Static charge on a spinning disk has to drain through the end of its shaft. Design the spring that presses a small carbon button against that end and carries the current away.

Datum: the shaft's end face, on the axis. It turns at 15,000 rpm. The button is 4 mm across and 2 mm thick, with a solderable back, and sits on the axis. The spring's root fastens to a flat metal face 4.0 mm beyond the shaft's end, looking back at it. That face is part of a channel 6 mm wide, which runs from 3.5 mm on one side of the axis to 28.5 mm on the other; the root may use the part beyond 17 mm. Aim for about 0.5 N of contact force, and keep contact as the button wears. Dry air, 200 a year.

Phosphor bronze suits all three needs: it springs, conducts and takes solder. I cut a plain leaf from 0.3 mm strip, 5 mm wide and 31 mm long, by laser and bend it. No die is needed.

Root and button must both lie flat, but at different heights: 4.0 − 2 − 0.3 = 1.7 mm apart. In use, a joggle with two 7° bends of 0.6 mm radius makes that step and leaves a 6 mm flat under the button.

Two M2 screws, 20 and 25 mm from the axis, hold the root and stop it turning. The button pushes the root against its seat, so the leaf bends from where the root's flat ends, about 17 mm from the axis. The rate is 3 × 110,000 × 0.01125 / 17³ = 0.76 N/mm. For 0.5 N the free tip has to sit about 0.7 mm further down than in use. The part is drawn under that load, and a leaf bent to the drawn 7° would not press at all. Bend it to 9° at the root and 5.5° at the button instead: the load turns the tip by 0.5 × 17² / (2 × 110,000 × 0.01125) = 0.058 rad, or 3.3°, which brings the button level. Bending stress is then 0.5 × 17 / 0.075 = 113 MPa. After 0.5 mm of wear about 0.1 N remains.

The part in OpenSCAD (millimetres):

```openscad
// Ground spring. Drawn as it sits: its root on z = 0, its tip on the axis.

$fn = 96;
eps = 0.01;

RECESS_L = 12;
END_FILM = 0.009;
PLATING = 0.003;
SLEEVE_L = 50;
FLANGE_L = 5.5;
STUB_L = 68.5;
BOARD_HOLE_D = 2.2;
LID_S = 122;
LID_T = 2;
LEAF_T = 0.3;
LEAF_W = 5;
LEAF_R = 0.6;
LEAF_ANGLE = 7;
LEAF_TIP = 3;
LEAF_END = 28;
LEAF_SCREWS = [20, 25];
BUTTON_L = 2;
CAP_ROOM_H = 5;
SLEEVE_S = RECESS_L - FLANGE_L;
SHAFT_S = SLEEVE_S - END_FILM - PLATING;
SHAFT_L = SLEEVE_L + 2 * (END_FILM + PLATING);
STUB_S = SHAFT_S + SHAFT_L;
CAP_S = LID_S + LID_T;
LEAF_S = CAP_S + CAP_ROOM_H;
BUTTON_S = STUB_S + STUB_L;
LEAF_DROP = LEAF_S - LEAF_T - BUTTON_L - BUTTON_S;
LEAF_SLOPE = (LEAF_DROP - (2 * LEAF_R + LEAF_T) * (1 - cos(LEAF_ANGLE))) / sin(LEAF_ANGLE);
LEAF_HOLES = [for (y = LEAF_SCREWS) [0, y]];

// Centres of the two bends, in the side view
rise = [LEAF_TIP, LEAF_R - LEAF_DROP];
level = [LEAF_TIP + (2 * LEAF_R + LEAF_T) * sin(LEAF_ANGLE) + LEAF_SLOPE * cos(LEAF_ANGLE),
         -LEAF_T - LEAF_R];

function arc(c, r, from, to, steps = 8) =
    [for (i = [0:steps])
        let (a = from + (to - from) * i / steps)
        c + r * [cos(a), sin(a)]];

module leaf_profile() {
    polygon(concat(
        // upper face, tip to root
        [[-LEAF_TIP, -LEAF_DROP]],
        arc(rise, LEAF_R, -90, LEAF_ANGLE - 90),
        arc(level, LEAF_R + LEAF_T, 90 + LEAF_ANGLE, 90),
        [[LEAF_END, 0]],
        // lower face, root to tip
        [[LEAF_END, -LEAF_T]],
        arc(level, LEAF_R, 90, 90 + LEAF_ANGLE),
        arc(rise, LEAF_R + LEAF_T, LEAF_ANGLE - 90, -90),
        [[-LEAF_TIP, -LEAF_DROP - LEAF_T]]
    ));
}

module leaf() {
    difference() {
        rotate([90, 0, 90])
            linear_extrude(height = LEAF_W, center = true)
                leaf_profile();
        for (p = LEAF_HOLES)
            translate([p[0], p[1], -LEAF_T - eps])
                cylinder(d = BOARD_HOLE_D, h = LEAF_T + 2 * eps);
    }
}

leaf();
```
